The wheels of a small trailer that hangs from an overhead rail need covering from drips and fingers by two hoods, one each side of the rail, which must come off sideways with the trailer in place. Seen from the swivel axis on the trailer plate's top, the running gear reaches 103 mm sideways and, beyond 35 mm from the rail's plane, 168 mm up, and turns with the bogie by up to 15 degrees either way, when it reaches 68.9 mm fore and aft beyond 39 mm from that plane; the 60.3 mm rail runs over the axis and hangs from 6 mm plates that stand on it, ceiling studs end 187 mm up, or 180 mm where the rail is levelled highest, and the plate extends 112 mm sideways, a width that it keeps for 76 mm fore and aft. Holes of 4.5 mm pass the 8 mm plate at 88 mm sideways and 63 mm fore and aft on each side. The load is no more than a knock by hand, and 120 are needed a year.

Because the plate's holes are symmetrical, one shape turned end for end serves both sides. At 120 a year it is printed in PA12, filled and painted, with no tool to pay for.

Each hood is half a box, cut off 39.5 mm from the rail's plane and open toward it. That leaves 9.3 mm beside the tube and lets the hood slide straight out. But the tyres run in the slot between the hoods, 12 to 29 mm from the rail's plane, so drips and fingers still reach them, and the slot must stay open for the rail's hangers. Both end walls of each hood therefore carry a crushing-hazard sign 50 mm high, ISO 7010-W024. It is a bought self-adhesive triangle, stuck after painting into a seat 0.5 mm deep, behind which 2 mm of wall remain. The sign only warns and keeps no finger out, so the train must be switched off before anyone reaches into the slot. Drips run from the tyres to the wheel bearings beside them, so these must be ordered with rubber seals, as 6201-2RS. Each hood ends 108 mm out and is 144 long and 175 high. Its 2.5 mm side wall clears the turning axle end by 2.4 mm, and the end walls, as thick, clear the turned bogie's screw heads by 0.6 mm. But on the rail the tube turns with the bogie, and meets the end walls at 7.2 degrees, well short of 15. Bends must therefore be laid so wide that the bogie turns by no more than 5 degrees in them, which leaves 2.9 mm beside the tube. The roof is 5 mm thick; it clears the highest screw heads by 2 mm and stays 12 mm under the studs, or 5 mm where the rail is levelled highest.

Two blocks, 14 mm square and 12 high, stand in the lower corners and take M4 inserts. The screws come from under the plate, so no screw hole breaks the outside, whose edges are rounded to 6 mm.

The model, in FreeCAD:

```python
"""Trailer hood. One of two small lobes over the trailer's bogie; it comes off sideways"""

import FreeCAD as App
import Part
from FreeCAD import Vector

BODY_H = 93
SHELL = 2.5
LOBE_TOP = 268
SLOT_W = 79
EDGE_R = 3
TRAILER_TOP = BODY_H
HOOD_W = 216
HOOD_L = 144
HOOD_PITCH = (176, 126)
SIGN_H = 50  # self-adhesive crushing-hazard sign, an equal-sided triangle
SIGN_ROOM = 0.5  # round the sign in its seat
SIGN_DEPTH = 0.5
SIDES = (-1, 1)


def block(x0, x1, y0, y1, z0, z1):
    return Part.makeBox(x1 - x0, y1 - y0, z1 - z0, Vector(x0, y0, z0))


HOOD_SCREWS = [(HOOD_PITCH[0] / 2, s * HOOD_PITCH[1] / 2) for s in SIDES]

height = LOBE_TOP - TRAILER_TOP
hood = block(SLOT_W / 2, HOOD_W / 2, -HOOD_L / 2, HOOD_L / 2, 0, height)
# the bottom and the open side stay sharp
edges = [e for e in hood.Edges if e.CenterOfMass.z > 1 and e.CenterOfMass.x > SLOT_W / 2 + 1]
hood = hood.makeFillet(2 * EDGE_R, edges)

inner_x = HOOD_W / 2 - SHELL
inner_y = HOOD_L / 2 - SHELL
cavity = block(0, inner_x, -inner_y, inner_y, 0, height - 2 * SHELL)
corners = [
    e for e in cavity.Edges
    if e.BoundBox.ZLength > 1 and e.CenterOfMass.x > inner_x - 1
]
hood = hood.cut(cavity.makeFillet(4, corners))

hood = hood.multiFuse([block(x - 7, x + 7, y - 7, y + 7, 0, 12) for x, y in HOOD_SCREWS])
hood = hood.removeSplitter()
for x, y in HOOD_SCREWS:
    hood = hood.cut(Part.makeCylinder(5 / 2, 9, Vector(x, y, 0)))

seat_h = SIGN_H + 3 * SIGN_ROOM
seat_half = seat_h / 3**0.5
flat_x = (SLOT_W / 2 + HOOD_W / 2 - 2 * EDGE_R) / 2  # middle of an end wall's flat
for s in SIDES:  # a seat for the sign in each end wall
    y = s * HOOD_L / 2
    a = Vector(flat_x - seat_half, y, height / 2)
    b = Vector(flat_x + seat_half, y, height / 2)
    c = Vector(flat_x, y, height / 2 + seat_h)
    seat = Part.Face(Part.makePolygon([a, b, c, a]))
    hood = hood.cut(seat.extrude(Vector(0, -s * SIGN_DEPTH, 0)))

result = hood
Part.show(result)
```
